- Upright shaft on which a toy robot of 290 g sits and spins. It joins a foot below to a bevel gear above, and both must turn with it.
- Heights from the underside of the upper bush.
- Upper bush: 0 to 3.4, only 6.0 wide. Lower bush: −20.6 to −17.6. Both are moulded plastic, bored to suit the shaft.
- Foot: takes the shaft from a floor at −37.6 up to −23, and grips it up to −31.4.
- Bevel gear: its hub starts at 3.5, its blind bore ends at 10. The bore suits the shaft.
- A steel washer, 3 x 6 x 0.5, goes on from above before the gear. It carries the toy's weight under the upper bush.
- Worst load: 67 N sideways on the foot at −45, for 10 s. Torque: 40 mN m. Speed: 94 rpm.
- 200,000 a year.

The side pull sets the diameter. It acts 24.4 below the lower bush, so the moment there is 67 × 24.4 = 1,635 N mm. At 4 mm that gives 260 MPa; at 3 mm it would be 617. I take 4 mm in steel, to be proved by a pull on first samples.

Above the lower bush the moment falls off, so the shaft can step down. At −0.5 it drops to 3 mm. That shoulder carries the washer, and the thinner neck leaves the narrow upper bush 1.4 of wall on each side of a 3.2 bore.

At the top of the bush it drops again, to 2.5. The knurl that grips the gear is rolled there, and the washer still slips over it. A second knurl grips the foot.

The shaft is 47.6 long, and both ends stop on the floors of their bores, so pressing needs no gauge. Cold heading forms the steps from wire without chips, and nickel plating protects it.

CAD program (build123d, mm):

```python
"""Pedestal shaft. Knurled at both ends; the thrust washer passes the thinner upper knurl, and carries the toy's weight on the first step.

The underside of the upper bush, from which the brief counts its heights, is at z = 54 here; z points up."""

import math
from build123d import *

LEAD_IN = 0.3
SHAFT_Z = (16.4, 64)
SHAFT_D = 4
SHAFT_NECK_D = 3
SHAFT_TIP_D = 2.5
WASHER_T = 0.5
UPPER_BUSH_Z = (54, 57.4)
ADD = Mode.ADD


def sketch(outline, plane=Plane.XY):
    """The face inside an outline, with its corners rounded; a radius shrinks where its edge is too short for it."""
    count, points = len(outline), [Vector(corner[:2]) for corner in outline]
    ways = [[(points[(k + step) % count] - here).normalized() for step in (-1, 1)] for k, here in enumerate(points)]
    halves = [math.radians(a.get_angle(b)) / 2 for a, b in ways]
    runs = [corner[2] / math.tan(half) for corner, half in zip(outline, halves)]
    room = [0.99 * (points[k] - points[k - 1]).length / max(runs[k] + runs[k - 1], 1e-9) for k in range(count)]
    runs = [run * min(1, room[k], room[(k + 1) % count]) for k, run in enumerate(runs)]
    ends = [(here + a * run, here + b * run) for here, (a, b), run in zip(points, ways, runs)]
    edges = []
    for k, (here, (a, b), half, run) in enumerate(zip(points, ways, halves, runs)):
        edges.append(Edge.make_line(ends[k - 1][1], ends[k][0]))
        if run:
            edges.append(Edge.make_three_point_arc(ends[k][0], here + (a + b).normalized() * run * (1 - math.sin(half)) / math.cos(half), ends[k][1]))
    return plane * Face(Wire(edges))


def lathe(profile, mode=ADD, plane=Plane.XZ):
    """A profile of (r, z) or (r, z, radius), revolved about the plane's upright axis."""
    revolve(sketch([(*corner, 0)[:3] for corner in profile], plane), Axis(plane.origin, plane.y_dir), mode=mode)


def pin_profile(d, z0, z1, collar=()):
    r = d / 2
    return [(0, z0), (r - LEAD_IN, z0), (r, z0 + LEAD_IN), *collar, (r, z1 - LEAD_IN), (r - LEAD_IN, z1), (0, z1)]


WASHER_Z, NECK_TOP_Z = UPPER_BUSH_Z[0] - WASHER_T, UPPER_BUSH_Z[1] - 0.2
PEDESTAL_SHAFT = [*pin_profile(SHAFT_D, *SHAFT_Z)[:3], (SHAFT_D / 2, WASHER_Z), (SHAFT_NECK_D / 2, WASHER_Z), (SHAFT_NECK_D / 2, NECK_TOP_Z), (SHAFT_TIP_D / 2, NECK_TOP_Z + 0.5), *pin_profile(SHAFT_TIP_D, *SHAFT_Z)[3:]]
profile = PEDESTAL_SHAFT

with BuildPart() as steel:
    lathe(profile)

result = steel.part
```
